Needed: 1,600 a year, two for each door. One closes the top and one the bottom of a narrow hollow door leaf, and each lets a locking bolt through.

- Skins: 46.96 mm apart inside. The upright edges are 210.96 mm apart inside, in 1.52 mm sheet.
- Bends in the corners between skins and edges take up to about 5 mm from the edges' inner faces.
- The rear skin's lips, 1.52 mm thick, lie inside both edges and reach 10.5 mm in from that skin's inner face.
- The bolt is 12.7 mm thick, centred between the skins, 17.5 mm from the inner face of the meeting edge. A separate guide with a 13.2 mm bore, fixed against this part, steadies it.
- A 1,000 N pull on the leaf puts about 500 N on each bolt, square to the skins.
- The lower one carries a seal underneath, and a 12 x 22 mm sponge pad that shuts each rear corner. Water inside the leaf must be able to get out past its ends.
- A separate cap covers the upper one.
- The same part should serve both places.

The part has to tie both skins and both edges together, so I use a channel of 1.52 mm galvanised DX51D. Its two 25 mm flanges lie against the skins for welding, and its depth is the full 46.96 mm.

A square-ended channel as long as the leaf is wide would foul the corner bends. The flanges therefore stop short, at 201 mm, and only a 24 mm wide tongue of the web runs on at each end. Over the tongues it measures 210.4 mm, which leaves 0.3 mm at each edge for the weld. Beside the tongues the corners stay open. At the bottom the pads shut the two rear ones, and the two front ones are the way out for water; at the top the cap covers all four.

The bolt hole is 14.2 mm, wider than the guide's bore, so the bolt bears on the guide and not on thin sheet. It lies on the web's centre line, so the part can be turned over for the other end.

Laser and press brake make it, with two bends.

The model, in FreeCAD:

```python
"""Side channel, lying along z, with the web's outer face at x = 0.

z = 0 is the flanges' end by the meeting edge, 4.98 mm in from that edge's inner face.
BOLT_X and INSET count from the edge's outer face.
"""

import FreeCAD as App
import Part
from FreeCAD import Vector

SKIN = 1.52
BEND_R = 3  # inside radius
SIDE_W = 214
LEAF_T = 50
FLANGE = 25
CORE = LEAF_T - 2 * SKIN
INSET, TONGUE_W, WELD_GAP = 6.5, 24, 0.3  # a channel's flanges clear the skins' bends, and a tongue of its web runs on
BOLT_X = 19
BOLT_BORE = 13.2


def bent_block(x, width, length, radius):
    """Block from x to the flanges' tips, its two long edges at x rounded."""
    block = Part.makeBox(FLANGE - x, width, length, Vector(x, -width / 2, 0))
    bends = [
        e for e in block.Edges
        if abs(e.CenterOfMass.x - x) < 1e-6 and abs(e.CenterOfMass.z - length / 2) < 1e-6
    ]
    return block.makeFillet(radius, bends)


def channel(length):
    inside = bent_block(SKIN, CORE - 2 * SKIN, length, BEND_R)
    return bent_block(0, CORE, length, BEND_R + SKIN).cut(inside)


def tongued_channel(length):
    """Its web runs on at both ends, to be welded to the leaf's edges."""
    back = SKIN + WELD_GAP
    tongue = Part.makeBox(
        SKIN, TONGUE_W, length + 2 * INSET - 2 * back, Vector(0, -TONGUE_W / 2, back - INSET)
    )
    return channel(length).fuse(tongue).removeSplitter()


bolt_hole = Part.makeCylinder(
    (BOLT_BORE + 1) / 2, SKIN, Vector(0, 0, BOLT_X - INSET), Vector(1, 0, 0)
)

result = tongued_channel(SIDE_W - 2 * INSET).cut(bolt_hole)
Part.show(result)
```
